To find home, a slide's carriage must interrupt a vertical light beam in a fixed slotted sensor. The datum is the carriage's left side at its front face, level with the screw. Two M1.6 threads for the part lie 6 mm below it, 10.5 and 17.5 mm back. At home the beam stands 4.15 mm out and 2.2 mm ahead; the sensor's slot is open toward the carriage and sideways, spans 0 to 6 mm below the datum, and has its floor 6.5 mm ahead. The carriage can overrun by 1.5 mm, and the sensor's end, only 0.75 mm outside the carriage's side, then lies 1 mm behind the front face. There is no load beyond handling; 2,000 pieces a year, indoors.

A level blade on an upright plate does the job with one bend. I cut it by laser from 1 mm DC01, bend it at an inside radius of 0.8 mm and blacken it. Steel is opaque at this thickness and stiff enough for handling.

The blade lies 3.5 to 4.5 mm below the datum, so it clears the slot by at least 1.5 mm. It spans 2.8 to 6.4 mm out, with the beam inside that width, and its tip is 2.2 mm ahead of the carriage, right at the beam at home. After the full overrun it is still 2.8 mm from the slot's floor.

The plate would hit the sensor's end if it began at the carriage's front, so it starts 1.8 mm back and keeps 0.8 mm of air. A notch beside the short bend keeps the fold from tearing into the plate. Two 1.8 mm holes take the screws.

CAD program (CadQuery, mm):

```python
"""Flag. Origin at the carriage's left side and front face, level with the screw."""

import math

import cadquery as cq

M1_6_CLEAR = 1.8
FLAG_T, FLAG_H, FLAG_BEND_R, FLAG_TOP = 1, 5, 0.8, -3.5
FLAG_FROM, FLAG_TO, NECK_TO = 1.8, 19.5, 5
FLAG_RELIEF, FLAG_RELIEF_DEPTH = 1, 2.3  # notch beside the bend
BLADE_IN, BLADE_OUT, BLADE_TIP, BLADE_R = 2.8, 6.4, -2.2, 0.5
FLAG_SCREW_YS, FLAG_SCREW_Z = (10.5, 17.5), FLAG_TOP - FLAG_H / 2

bend_r, root = FLAG_BEND_R + FLAG_T, FLAG_T + FLAG_BEND_R

# the plate
plate = (
    cq.Workplane("YZ")
    .polyline([
        (FLAG_FROM, FLAG_TOP - FLAG_H),
        (FLAG_TO, FLAG_TOP - FLAG_H),
        (FLAG_TO, FLAG_TOP),
        (NECK_TO + FLAG_RELIEF, FLAG_TOP),
        (NECK_TO + FLAG_RELIEF, FLAG_TOP - FLAG_RELIEF_DEPTH),
        (NECK_TO, FLAG_TOP - FLAG_RELIEF_DEPTH),
        (NECK_TO, FLAG_TOP - bend_r),
        (FLAG_FROM, FLAG_TOP - bend_r),
    ])
    .close()
    .pushPoints([(y, FLAG_SCREW_Z) for y in FLAG_SCREW_YS])
    .circle(M1_6_CLEAR / 2)
    .extrude(-FLAG_T)
)

# the bend
diag = math.sqrt(0.5)
bend = (
    cq.Workplane("XZ", origin=(-root, FLAG_FROM, FLAG_TOP - bend_r))
    .moveTo(bend_r, 0)
    .threePointArc((bend_r * diag, bend_r * diag), (0, bend_r))
    .lineTo(0, FLAG_BEND_R)
    .threePointArc((FLAG_BEND_R * diag, FLAG_BEND_R * diag), (FLAG_BEND_R, 0))
    .close()
    .extrude(FLAG_FROM - NECK_TO)
)

# the blade that breaks the beam
blade = (
    cq.Workplane("XY", origin=(0, 0, FLAG_TOP))
    .polyline([
        (-root, FLAG_FROM),
        (-root, NECK_TO),
        (-BLADE_OUT, NECK_TO),
        (-BLADE_OUT, BLADE_TIP),
        (-BLADE_IN, BLADE_TIP),
        (-BLADE_IN, FLAG_FROM),
    ])
    .close()
    .extrude(-FLAG_T)
    .edges("|Z")
    .filter(lambda e: e.Center().x < -root - 0.1)
    .fillet(BLADE_R)
)

result = plate.union(bend).union(blade)
```
